- Joins a robot arm's first joint to its mounting plate.
- Datum: arm axis, plate's top face.
- Below: four M8 threads on a 155 mm circle, the first at 45°, and two 6 mm dowels at 90° and 270°, standing 10 mm up.
- Above: the joint's spigot, 101.98 mm across (js6) and 11.5 long, whose collar bears at 55 mm height. It has ten radial M4 threads 5.5 mm below that face, the first at 18°, and a slot at 0°, 6 mm below the face, for a 3 mm pin reaching 2 mm in. The screws must draw the parts tight.
- A rubber band, 11 wide and 1 thick, covers the screw heads flush with the joint's 118 mm outside.
- A cover sheet lies 15 mm above the plate, with a 148 mm opening; the M8 heads must stay below it. A bush leaves a radius of 87 mm free.
- Cables pass up the middle.
- Load: 200 N m, twisting or tilting.
- 50 pieces yearly.

Everything here is round about one axis, so the foot is turned from hollow 6061-T6 bar and then drilled. At 50 a year that needs no pattern.

The flange is 172 mm across, which stays 1 mm inside the free radius, and 13 mm thick. Counterbores seat the M8 heads at 6.5 mm, so their tops end at 14.5 mm, just under the cover. The body is 140 mm across. That passes the cover's opening and clears the counterbores by 0.75 mm.

The upper bore is 102 mm, so the radial screws can pull its 7 mm wall onto the spigot. The bore is turned to H7. At 3.5 kN each, ten screws pull with 35 kN, but closing the ring takes part of that: at the nominal play, 0.01 mm a side, about 2π x 69,000 x 7 x 12 x 0.01 / 54.5 = 6.7 kN. The rest holds 28,300 x 0.15 x 0.051 = 217 N m by friction, above the 200 asked. At the widest fit, 0.033 mm a side, closing takes 22 kN, and friction holds only 13,000 x 0.15 x 0.051 = 99 N m. The screws then carry the other 101 N m in shear, 101 / 0.051 / 10 = 200 N each, which is little for an M4. A rebate 1 mm deep and 11 mm high takes the band. Below the socket the bore widens to 120 mm, which saves weight and leaves room for cables.

The model, in build123d:

```python
"""Foot."""

import math
from dataclasses import dataclass
from build123d import *

BREAK = 0.5  # lead-in chamfers
THREADS = {2.5: (0.45, 2.05, 2.9, 4.5), 3: (0.5, 2.5, 3.4, 5.5), 4: (0.7, 3.3, 4.5, 7), 5: (0.8, 4.2, 5.5, 8.5), 6: (1, 5, 6.6, 10), 8: (1.25, 6.8, 9, 13), 10: (1.5, 8.5, 11, 16)}
BASE_HEIGHT = 122
REGISTER_WALL = 2.5
TURN_GAP = 2.3
BAND = 1
CLOCK_PIN = (3, 8)
CLOCK_REACH = 2
BOARD = 1.6
READ_GAP = 1
STAR = 1.52
PIN_LIFT = 0.5
PIN_GUIDE_WALL = 1.5
PIN_GUIDE_PROUD = 2.5
LINING = 1.52
KEYWAY = 1
OUTPUT_HUB = (5.5, 1)
TUBE_LIP = 1.5
FOOT_D, FOOT_FLANGE, FOOT_BODY, FOOT_SHOULDER, FOOT_PCD, FOOT_HOLLOW = 172, 13, 140, 36, 155, 120


@dataclass(frozen=True)
class JointSize:
    """One size of joint module. The origin is where the barrel's and the port's axes cross; +z is toward the cap, +x out of the port."""

    d: float
    wall: float
    port_d: float
    port: float  # axis to the port's face
    out: float  # origin to the face that the output flange bears on
    seam: float  # where the cap's slanted seam crosses the axis
    top: float
    crown: float  # the cap's edge radius
    blend: float  # between barrel and port
    band: float
    socket: float
    socket_deep: float
    socket_play: float  # of the output flange's spigot; the large socket's screws draw it shut
    screw: float
    screws: int  # round a socket
    radial_long: float
    window: float
    room_flat: float  # the wall is thicker from here on toward the port
    register_flat: float  # where the cap's register ends toward the port
    ring_top: float
    ratio: int
    torques: tuple  # at the output: lasting, peak; and degrees a second
    gear_face: float
    gear: tuple  # outside, length, screw circle, screws
    gear_out: tuple  # diameter, height, screw circle, screws
    gear_pilot: float  # the bore in its rear face
    wave: tuple  # diameter, length
    o_ring: tuple  # bore, cord
    seal: tuple  # outside of the front and the rear shaft seal, and their width
    gear_screw_long: float
    flange_screw_long: float
    tube: tuple  # outside and wall as drawn, outside as ground
    sleeve: tuple  # outside, flange, rear face
    bearing: tuple  # bore, outside, width, inner ring's outside
    stator: tuple  # outside, bore, stack, end turns
    stack_z: float
    rotor_bore: float
    shaft_bore: float
    plate: float
    post_r: float
    post_screw: float
    plate_screw_long: float
    posts: tuple  # heights
    cap_screw_long: float
    pin: tuple  # the brake pin's radius from the axis, its diameter, its guide's length
    solenoid: tuple  # diameter, length, plunger, push rod
    thrust: tuple  # the solenoid's newtons when warm: holding, and pulling in from the open gap
    star: tuple  # hub's diameter, an arm's width at the hub and behind its nose
    lining: float  # outside
    washer: tuple  # the slip clutch's spring: outside, free height, newtons as fitted, thickness of its nested turns
    circlip: tuple  # DIN 471: thickness, groove's diameter, radial width, lugs' height
    encoder: tuple  # diameter, height
    lead: tuple  # radius at the windings, the slot's width, radius at the board, the lead
    board: tuple  # outside, centre hole, flat toward the port
    plugs: tuple  # x of the plugs on the tube's side and the port's, y of the power plugs and the bus plugs
    side_plugs: tuple  # radii of the plugs for the encoders, the thermistor and the solenoid
    wires: tuple  # power pair, bus pair
    spread: float  # of the two pairs from the axis
    drop: float  # x at which they go down to the port

    end = property(lambda j: -j.out + TURN_GAP)
    room = property(lambda j: j.d - 2 * j.wall)
    register = property(lambda j: j.d - 2 * REGISTER_WALL)
    spigot = property(lambda j: j.socket_deep - 0.5)
    collar = property(lambda j: j.gear[0] - 1)
    gear_back = property(lambda j: j.gear_face + j.gear[1])
    wave_z = property(lambda j: j.gear_face + j.seal[2] + 2)
    pilot_z = property(lambda j: j.gear_back - j.seal[2] - 1)
    shoulder = property(lambda j: j.gear_back + j.sleeve[1])
    windings = property(lambda j: j.stack_z + j.stator[2] + j.stator[3])
    ring_bore = property(lambda j: j.sleeve[0] + 1)
    bearing_z = property(lambda j: j.gear_back + 2)
    seat = property(lambda j: j.bearing[0] - 1)
    nose = property(lambda j: round(1.0013 * j.seat, 2))  # tight in the wave generator
    tail = property(lambda j: j.bearing[0] - 0.05)  # the rear bearing slides over it
    lip = property(lambda j: j.bearing[1] - 3.5)
    plate_top = property(lambda j: j.sleeve[2] + j.plate)
    guide_d = property(lambda j: j.pin[1] + 2 * PIN_GUIDE_WALL)
    guide_deep = property(lambda j: j.pin[2] - PIN_GUIDE_PROUD)
    pin_long = property(lambda j: j.pin[2] - PIN_LIFT)
    star_tip = property(lambda j: j.pin[0] - j.solenoid[3] / 2 - 0.5)
    circlips = property(lambda j: (j.plate_top + 0.5, j.encoder_z - j.circlip[0]))
    disc_z = property(lambda j: j.circlips[0] + j.circlip[0] + LINING)
    linings = property(lambda j: (j.disc_z - LINING, j.disc_z + STAR))
    washer_z = property(lambda j: j.linings[1] + LINING)
    encoder_z = property(lambda j: j.shaft_end - j.encoder[1])
    grooves = property(lambda j: ((j.circlips[0], j.linings[0] + 0.1), (j.circlips[1] - 0.1, j.encoder_z)))
    key_floor = property(lambda j: j.bearing[0] / 2 - KEYWAY)
    shaft_end = property(lambda j: j.reader_z - READ_GAP)
    reader_z = property(lambda j: j.plate_top + j.posts[0])
    reader_r = property(lambda j: j.encoder[0] / 2 + 4)
    absolute_z = property(lambda j: j.reader_z + BOARD + READ_GAP)
    tube_bore = property(lambda j: j.tube[0] - 2 * j.tube[1])
    tube_start = property(lambda j: -j.out - j.spigot + TUBE_LIP)
    tube_end = property(lambda j: j.absolute_z + OUTPUT_HUB[0] - OUTPUT_HUB[1])
    board_z = property(lambda j: j.reader_z + BOARD + j.posts[1])
    post_top = property(lambda j: j.board_z + BOARD + j.posts[1])
    radial_r = property(lambda j: j.port_d / 2 - BAND - 0.3)


LARGE = JointSize(
    d=125, wall=4.5, port_d=118, port=73.5, out=67, seam=31, top=68, crown=7, blend=3, band=11, socket=102, socket_deep=12, socket_play=0.02, screw=4, screws=10, radial_long=12, window=84, room_flat=52, register_flat=50,
    ring_top=-14, ratio=121, torques=(118, 200, 150), gear_face=-68, gear=(110, 33, 102, 12), gear_out=(85, 11, 77, 16), gear_pilot=48, wave=(60, 16), o_ring=(66, 1.5), seal=(32, 32, 4),
    gear_screw_long=35, flange_screw_long=12, tube=(19.05, 1.5, 18.9), sleeve=(92, 6, 11), bearing=(25, 37, 7, 28.8), stator=(76, 44, 22, 5), stack_z=-19, rotor_bore=30, shaft_bore=20,
    plate=9, post_r=42, post_screw=3, plate_screw_long=16, posts=(18, 10), cap_screw_long=12, pin=(32.5, 8, 10), solenoid=(19, 19, 7, 2), thrust=(5, 7), star=(33, 5, 3.2), lining=34,
    washer=(32, 4.8, 330, 1.6), circlip=(1.2, 23.9, 3, 4.4), encoder=(44, 6.5), lead=(34, 9.525, 37, 4), board=(96, 26, 34), plugs=(-22, 30, -10, 8), side_plugs=(46, 41, 41.5), wires=(5, 3), spread=2.8, drop=49)
UP, DOWN = (Align.CENTER, Align.CENTER, Align.MIN), (Align.CENTER, Align.CENTER, Align.MAX)
ALONG_X = Rot(0, 90, 0)


def sin(degrees):
    return math.sin(math.radians(degrees))


def cos(degrees):
    return math.cos(math.radians(degrees))


def clear(size):
    return THREADS[size][2]


def circle_of(count, r, z, start=0):
    return [Pos(r * cos(start + 360 * k / count), r * sin(start + 360 * k / count), z) for k in range(count)]


def radial(j, face):
    """Where the coupling screws of a socket sit, heads outward."""
    return [Rot(0, 0, 360 * (k + 0.5) / j.screws) * Pos(j.radial_r, 0, face - j.band / 2) * ALONG_X for k in range(j.screws)]


def clock_pin(j, face):
    """The outer end of the pin that lets a spigot into its socket in one position only."""
    return Pos(j.socket / 2 - CLOCK_REACH + CLOCK_PIN[1], 0, face - j.socket_deep / 2) * ALONG_X


def drill(d, depth):
    Cylinder(d / 2, depth, align=DOWN, mode=Mode.SUBTRACT)


def countersink(size, depth):
    """For an ISO 10642 head whose top lies at the location."""
    head, sunk = 1.12 * size, 1.12 * size - clear(size) / 2
    drill(clear(size), depth)
    with Locations((0, 0, -sunk)):
        Cone(clear(size) / 2, head + 1, sunk + 1, align=UP, mode=Mode.SUBTRACT)


def outline(points):
    """Corners (r, z) or (r, z, chamfer) of a turned section, with the chamfers cut."""
    cut = []
    for before, here, after in zip(points[-1:] + points, points, points[1:] + points[:1]):
        if len(here) == 2:
            cut.append(here)
            continue
        for other in (before, after):
            far = math.dist(here[:2], other[:2])
            cut.append(tuple(h + (o - h) * here[2] / far for h, o in zip(here[:2], other)))
    return cut


def turn(points, mode=Mode.ADD):
    """Revolves a section about z."""
    with BuildSketch(Plane.XZ) as section:
        with BuildLine():
            Polyline(outline(points), close=True)
        make_face()
    revolve(section.sketch, Axis.Z, mode=mode)


FOOT_BOLTS, FOOT_PINS = circle_of(4, FOOT_PCD / 2, 0, 45), circle_of(2, FOOT_PCD / 2, 0, 90)


def drill_socket(j, frame):
    with Locations([frame * spot for spot in radial(j, 0)]):
        countersink(j.screw, j.radial_r - j.socket / 2 + 1)
    with Locations(frame * clock_pin(j, 0) * Pos(0, 0, 2)):
        drill(CLOCK_PIN[0], CLOCK_PIN[1] + 2)


FOOT_HIGH, FOOT_BOLT_SEAT, FOOT_BOLT_HEAD, FOOT_PIN_HOLE = BASE_HEIGHT - LARGE.out, 6.5, 13.5, 6.1

j = LARGE
neck = j.port_d / 2 - BAND
with BuildPart() as p:
    turn([(FOOT_HOLLOW / 2, 0, BREAK), (FOOT_D / 2, 0, BREAK), (FOOT_D / 2, FOOT_FLANGE, 1), (FOOT_BODY / 2, FOOT_FLANGE), (FOOT_BODY / 2, FOOT_SHOULDER), (FOOT_BODY / 2 - 3, FOOT_SHOULDER + 4),
          (j.port_d / 2, FOOT_HIGH - j.band), (neck, FOOT_HIGH - j.band), (neck, FOOT_HIGH), (j.socket / 2, FOOT_HIGH, BREAK), (j.socket / 2, FOOT_SHOULDER + 2), (FOOT_HOLLOW / 2, FOOT_SHOULDER - 7)])
    for d, spots in ((clear(8), FOOT_BOLTS), (FOOT_PIN_HOLE, FOOT_PINS)):
        with Locations(spots):
            Hole(d / 2)
    with Locations([Pos(0, 0, FOOT_FLANGE) * spot for spot in FOOT_BOLTS]):
        drill(FOOT_BOLT_HEAD, FOOT_FLANGE - FOOT_BOLT_SEAT)
    drill_socket(j, Pos(0, 0, FOOT_HIGH))

result = p.part
```
